- Leads a cable harness out of a robot joint's turning tube and through a fixed guard plate, without letting it touch a metal edge.
- Datum: the guard's underside, on the tube's axis.
- Guard: 2 mm thick, with a 14 mm hole. It stands still.
- Tube: 12 mm bore, 15 mm outside, ending 1 mm below the datum. It turns back and forth by up to 270 degrees.
- A belt pulley round the tube also ends 1 mm below the datum; the guard must never be pressed down onto it.
- Above the guard there are 6 mm to the cover, and the harness turns flat to one side there.
- On one side, the guard's window for an encoder reader breaks into the hole, over a width of 8.7 mm. The reader begins 9 mm from the axis. Its holder begins 7.5 mm from the axis and hangs down to 3 mm above the datum.
- Harness: three 3 mm leads or seven 2 mm leads, and a flat cable of 1.5 × 6 mm.
- Dry, inside a sealed joint.
- 90 a year.

The leads twist in the tube, so the bush stands still with the guard and dips into the tube. The tube's edge then turns round the bush and not against the cables.

PA12 is smooth, tough and kind to insulation. For 90 small pieces a year, printing from nylon powder needs no mould, and it makes the 0.8 mm wall, and the narrow ring between the rounded mouth and the corner under the flange, where 0.6 mm is left.

- **Spout:** 11.4 mm outside, which leaves 0.3 mm a side in the tube, and 9.8 mm inside. It reaches 5 mm into the tube. Its lower inner edge is rounded to 0.5 mm, because the twisting leads rub there and a square edge would wear into their insulation. That leaves 0.3 mm of the wall flat at the end.
- **Neck:** 13.8 mm, glued into the guard's 14 mm hole.
- **Shoulder:** it stands 0.3 mm above the tube's end. If somebody leans on the guard, it lands there before the guard can close its 1 mm to the pulley.
- **Flange:** 17 mm across and only 0.8 mm high, to leave room for the harness. It clears the encoder reader by 0.5 mm and the reader's holder by 0.2 mm, so a flange that comes out thicker than 0.9 mm is rubbed down.
- **Mouth:** rounded to 3 mm where the cables turn.

The model, in FreeCAD:

```python
"""Cable bush. Stands still in the guard and dips into the turning tube, so that no lead touches the tube's edge; its mouth is rounded for bends of 9 mm, and its lower inner edge where the twisting leads rub.
Its shoulder lands on the tube before the guard can be pressed down on the pulley."""

import math
import FreeCAD as App
import Part
from FreeCAD import Vector

TUBE_BORE = 12
GUARD_T = 2
GUARD_HOLE = 14


def rounding(x, z, radius, start, end):
    """An arc about (x, z) in the XZ plane, between two angles in degrees."""
    points = []
    for angle in (start, (start + end) / 2, end):
        a = math.radians(angle)
        points.append(Vector(x + radius * math.cos(a), 0, z + radius * math.sin(a)))
    return Part.Arc(*points).toShape()


spout, neck, top = TUBE_BORE / 2 - 0.3, GUARD_HOLE / 2 - 0.1, GUARD_T + 0.8
bore = spout - 0.8
edge_r, mouth_r = 0.5, 3

outside = Part.makePolygon([Vector(x, 0, z) for x, z in [
    (bore + edge_r, -6), (spout, -6), (spout, -0.7), (neck, -0.7),
    (neck, GUARD_T), (8.5, GUARD_T), (8.5, top), (bore + mouth_r, top)]])
mouth = rounding(bore + mouth_r, top - mouth_r, mouth_r, 90, 180)
inside = Part.makeLine(Vector(bore, 0, top - mouth_r), Vector(bore, 0, -6 + edge_r))
lower_edge = rounding(bore + edge_r, -6 + edge_r, edge_r, 180, 270)

profile = Part.Face(Part.Wire(outside.Edges + [mouth, inside, lower_edge]))
result = profile.revolve(Vector(0, 0, 0), Vector(0, 0, 1), 360)
Part.show(result)
```
